We need the top member of a welded chassis that carries 12.5 t (123 kN) through a slewing ring. Datum: turntable axis, underside of your part; x across, y along.
- Slewing ring: 295 outside, underside at z = 9, twelve M6 on a 280 circle, the first at 15°. The screws of its inner ring, on 235 with 10 mm heads, go in from below.
- Side plates: inner faces at x = ±298. End plates: y = ±230.
- Two 20 mm ribs below at y = ±30, with tabs 40 long and 10 high at x = ±235.
- Webs below, outer faces at x = ±135.
- Four drive ears, 15 × 24, centred on x = ±144.5, y = ±84, push up with as much as 20 kN each at z = 1.5.
- A deck, 356 × 480 with a 297 opening, lies on top and is welded from below.

Ring and ears need true seats although welding distorts the frame. 300 a year.

One plate ties sides, ends and ribs together, so I make it 596 × 460 from 12 mm S355, laser-cut. The ribs' tabs enter slots of 41 × 21, and the 2 mm above each tab takes weld.

The middle opening is 260. It passes the inner screws' heads, which reach 245, and leaves a land 17.5 wide under the ring. After welding, a recess of 295.1, 3 deep, is milled to centre the ring and give it a flat seat. That leaves 9 mm of plate for the M6 threads.

The ears get spot faces 1.5 deep, also milled after welding. Each is a row of seven overlapping 18 mm cuts, which stops 1.3 short of the web.

Six windows with R18 corners give the torch edges along which to weld the deck. They stop at a radius of 168, so the plate stays whole round the ring, and leave a 17 mm rim along sides and ends. Two 9 mm holes lie at x = ±275.

The part in FreeCAD (millimetres):

```python
"""Roof."""

import math

import FreeCAD as App
import Part
from FreeCAD import Vector

HALF_W = 310
HALF_L = 240
PLATE, END_PLATE = 12, 10
WEB_X = 123
SHIM_T = 2
SEAT_D, SEAT_SUNK, SEAT_PITCH, SEAT_CUTS, SEAT_PAST = 18, 1.5, 5, 7, 0.7  # spot faces in the roof, on which a gear plate's ears bear; they stop short of the web
RIB_Y = 30
RIB_T = 20
TAB_X = 235
TAB_L = 40
TAB_PLAY = 1
SIDE_X = HALF_W - PLATE
END_Y = HALF_L - END_PLATE
WINDOW_Y, WINDOW_RIM, WINDOW_R, MOTOR_WINDOW_X, BAY_WINDOW_X, ROOF_RING_R, HOLD_DOWN_X = 95, 17, 18, 120, 170, 168, 275  # in the roof
MODULE = 3
GEAR_TEETH = 32
IDLER_TEETH = 24
AXLE_Y = MODULE * (GEAR_TEETH + IDLER_TEETH) / 2
SPIGOT_PLAY = 0.1
CASE_X = WEB_X + PLATE + SHIM_T
RING_D = 295
OUTER_PCD = 280
RING_SCREWS = 12
RING_SUNK = 3
ROOF_HOLE = 260
CLEAR = {3: 3.4, 4: 4.5, 5: 5.5, 6: 6.6, 8: 9, 10: 10.5}


def grid(dx, dy, x=0, y=0):
    """The four corners of a rectangular hole pattern."""
    return [(x + i * dx / 2, y + j * dy / 2) for i in (1, -1) for j in (1, -1)]


def circle_of(d, n, start=0):
    """n places on a pitch circle."""
    return [(d / 2 * math.cos(math.radians(start + 360 * k / n)), d / 2 * math.sin(math.radians(start + 360 * k / n))) for k in range(n)]


SEAT_CENTRES = grid(2 * (CASE_X - SEAT_PAST + SEAT_D / 2), 2 * AXLE_Y)
OUTER_SCREWS = circle_of(OUTER_PCD, RING_SCREWS, 180 / RING_SCREWS)


def block(dx, dy, x, y):
    """A block through the plate, centred on x, y."""
    return Part.makeBox(dx, dy, PLATE, Vector(x - dx / 2, y - dy / 2, 0))


def prism(curves, height):
    """A closed chain of curves, extruded upwards."""
    wire = Part.Wire([c.toShape() for c in curves])
    return Part.Face(wire).extrude(Vector(0, 0, height))


def motor_window(far):
    """The window at +y, between the ring and the rim, with rounded corners."""
    x, r = MOTOR_WINDOW_X, WINDOW_R
    # centre of the corner that runs into the ring
    cx = x - r
    cy = math.sqrt((ROOF_RING_R + r) ** 2 - cx ** 2)
    k = ROOF_RING_R / (ROOF_RING_R + r)
    a = (math.atan2(cy, cx) - math.pi) / 2
    mx, my = cx + r * math.cos(a), cy + r * math.sin(a)
    d = r * math.sqrt(0.5)
    return prism([
        Part.LineSegment(Vector(x, cy, 0), Vector(x, far - r, 0)),
        Part.Arc(Vector(x, far - r, 0), Vector(cx + d, far - r + d, 0), Vector(cx, far, 0)),
        Part.LineSegment(Vector(cx, far, 0), Vector(-cx, far, 0)),
        Part.Arc(Vector(-cx, far, 0), Vector(-cx - d, far - r + d, 0), Vector(-x, far - r, 0)),
        Part.LineSegment(Vector(-x, far - r, 0), Vector(-x, cy, 0)),
        Part.Arc(Vector(-x, cy, 0), Vector(-mx, my, 0), Vector(-cx * k, cy * k, 0)),
        Part.Arc(Vector(-cx * k, cy * k, 0), Vector(0, ROOF_RING_R, 0), Vector(cx * k, cy * k, 0)),
        Part.Arc(Vector(cx * k, cy * k, 0), Vector(mx, my, 0), Vector(x, cy, 0)),
    ], PLATE)


def seat(x, y):
    """A row of overlapping spot faces."""
    r, h = SEAT_D / 2, SEAT_PITCH / 2
    w = math.sqrt(r ** 2 - h ** 2)
    ys = [y + (k - (SEAT_CUTS - 1) / 2) * SEAT_PITCH for k in range(SEAT_CUTS)]
    low, high = ys[0], ys[-1]
    curves = [Part.Arc(Vector(x - w, low + h, 0), Vector(x, low - r, 0), Vector(x + w, low + h, 0))]
    for c in ys[1:-1]:
        curves.append(Part.Arc(Vector(x + w, c - h, 0), Vector(x + r, c, 0), Vector(x + w, c + h, 0)))
    curves.append(Part.Arc(Vector(x + w, high - h, 0), Vector(x, high + r, 0), Vector(x - w, high - h, 0)))
    for c in reversed(ys[1:-1]):
        curves.append(Part.Arc(Vector(x - w, c + h, 0), Vector(x - r, c, 0), Vector(x - w, c - h, 0)))
    return prism(curves, SEAT_SUNK)


def roof_blank():
    """The roof as it is cut. The deck is welded to it along the edges of its windows."""
    far, side = END_Y - WINDOW_RIM, SIDE_X - WINDOW_RIM
    window = motor_window(far)
    cuts = [window, window.rotated(Vector(0, 0, 0), Vector(0, 0, 1), 180)]
    for x, y in grid(BAY_WINDOW_X + side, WINDOW_Y + far):
        bay = block(side - BAY_WINDOW_X, far - WINDOW_Y, x, y)
        cuts.append(bay.makeFillet(WINDOW_R, [e for e in bay.Edges if e.BoundBox.ZLength > PLATE / 2]))
    cuts.append(Part.makeCylinder(ROOF_HOLE / 2, PLATE))
    for x, y in grid(2 * TAB_X, 2 * RIB_Y):
        cuts.append(block(TAB_L + TAB_PLAY, RIB_T + TAB_PLAY, x, y))
    for x in (HOLD_DOWN_X, -HOLD_DOWN_X):
        cuts.append(Part.makeCylinder(CLEAR[8] / 2, PLATE, Vector(x, 0, 0)))
    return block(2 * SIDE_X, 2 * END_Y, 0, 0).cut(cuts)


roof = roof_blank()
roof = roof.cut(Part.makeCylinder((RING_D + SPIGOT_PLAY) / 2, RING_SUNK, Vector(0, 0, PLATE - RING_SUNK)))
roof = roof.cut([seat(x, y) for x, y in SEAT_CENTRES])
roof = roof.cut([Part.makeCylinder(6 / 2, PLATE, Vector(x, y, 0)) for x, y in OUTER_SCREWS])

result = roof.removeSplitter()
Part.show(result)
```
